Two rams raise a lift table by pushing on a bar between two scissor arms; this is the bar. Measure y in mm from the table's middle, along the bar's axis.
- Its ends meet flat seats about 80 across at y ±128. The arms' mid-planes lie at y ±158.
- Each ram pushes at y ±92 through two ears, 10 thick, whose outer faces reach y ±117.5. They are open saddles cut to fit the bar, and go on after its ends are fixed.
- Each thrust is 27 kN: 9.81 x 4.86 / 2 = 23.8 for 1000 kg, the rest for the table itself. Its line passes 84 from the bar's axis.
- At full height the rams' rods, 30 in diameter, pass with their axes 55 from the bar's axis. Stay within a radius of 39.
- 25,000 lifts, with salt and coolant about.
- 500 a year.

Each ram both bends and twists the bar: 27 kN x 66 mm to the arm's middle is 1.78 kNm, and 27 x 84 is 2.27 kNm of torque. A round tube suits both. The rods limit its size, so I take 70 mm outside, which passes them with nearly 5 mm to spare, and find the strength in the wall. With 10 mm, bending is 72 N/mm2 and shear 46, together about 107. With 5 mm they would make about 170, too much beside the ears' welds.

The tube is S355, faced to 256 mm on the lathe to fit between the seats. Both ends are bevelled by 7 mm, leaving a 3 mm land, so they can be welded nearly through the wall from outside. The bevel ends at y 121, 3.5 mm short of the outer ears, so the two welds stay apart.

A 3 mm hole at mid-length lets out the air that welding heats inside the closed tube. Left open, it would let in salt water and coolant, which would rust the tube unseen from inside. So I have it filled with sealant once the welded frame is painted. The program shows the hole open, as the welder needs it, and notes the sealant beside its size.

CAD program (CadQuery, mm):

```python
"""Upper ram bar. A thick tube, whose bevelled ends are welded nearly through to the doublers, the plates on the arms that form its seats,
before the ears go on. It lies along z, with z = 0 at the table's middle: the brief's y is z here, and y runs across the bar."""

import cadquery as cq

WELD_VENT = 3  # in a tube that is welded shut; filled with sealant once the welded frame is painted
RAM_ARM_T = 30
INNER_OUT = 173
HIGH_IN = INNER_OUT - RAM_ARM_T
BAR_BEVEL = 7
HIGH_BAR_D = 70
HIGH_BAR_WALL = 10
DOUBLER_T = 15
HIGH_BAR_END = HIGH_IN - DOUBLER_T


def vented(tube):
    """A tube along z, with a hole in the middle of its wall at +y for the air that welding heats."""
    vent = cq.Workplane("XZ").circle(WELD_VENT / 2).extrude(-HIGH_BAR_D)
    return tube.cut(vent)


part = (
    cq.Workplane("XY")
    .circle(HIGH_BAR_D / 2)
    .circle(HIGH_BAR_D / 2 - HIGH_BAR_WALL)
    .extrude(HIGH_BAR_END, both=True)
    .faces("|Z")
    .edges(cq.selectors.RadiusNthSelector(-1))
    .chamfer(BAR_BEVEL)
)

result = vented(part)
```
